Five power devices at up to 400 V are screwed to one aluminium heat sink and must be insulated from it while losing their heat into it. Please design what goes between.

Datum: the sink's front end, and the board it stands on. The sink's flat face is 83 long, with sawn ends. It starts 1 mm above the board and ends under a projecting fin at 27.3. M3 screws pass through the devices' own insulated holes into the sink at 12.5, 34, 49.5, 62.5 and 75.5 along, all 20 up. The first device loses the most, 14 W over 22 × 18.5 mm. The tallest stands from 5.2 to 26.2 above the board. Screws clamp everything; 0.3 mm is allowed for the thickness. 100,000 a year.

Silicone sheet filled for heat conduction does both jobs and takes up the roughness of the extruded face under the screws. I use the full 0.3 mm. With a sheet of 1.5 W/mK, the worst device drops 14 × 0.0003 / (1.5 × 0.000407) = 7 K across it.

One pad for all five devices means one piece to place, and no gaps between neighbours at different voltages. It is 85 long, 1 mm over each sawn end, where a burr or a short surface path would otherwise defeat the insulation. In height it runs from 1 to 26.8, past the tallest device and just under the fin.

The five holes are 3.2 across, close round the M3 screws, so that little bare metal shows. Corners have a 1 mm radius. A steel-rule die cuts outline and holes together.

The model, in FreeCAD:

```python
"""Primary pad."""

import FreeCAD as App
import Part
from FreeCAD import Vector

PAD_T = 0.3
DEVICE_HOLE = 20
PRIMARY_SINK = (71, 83)
BRIDGE_Y, BOOST_SWITCH_Y, BOOST_DIODE_Y, HALF_BRIDGE_Y = 83.5, 105, 120.5, (133.5, 146.5)
PRIMARY_DEVICES = (BRIDGE_Y, BOOST_SWITCH_Y, BOOST_DIODE_Y, *HALF_BRIDGE_Y)
extent = PRIMARY_SINK
devices = PRIMARY_DEVICES

start, length = extent
# it stands 1 over the sink's sawn ends
pad = Part.makeBox(length + 2, DEVICE_HOLE + 5.8, PAD_T, Vector(-1, 1, 0))
upright = [e for e in pad.Edges if abs(e.tangentAt(e.FirstParameter).z) > 0.99]
pad = pad.makeFillet(1, upright)
holes = [Part.makeCylinder(1.6, PAD_T, Vector(y - start, DEVICE_HOLE, 0)) for y in devices]

result = pad.cut(holes)
Part.show(result)
```
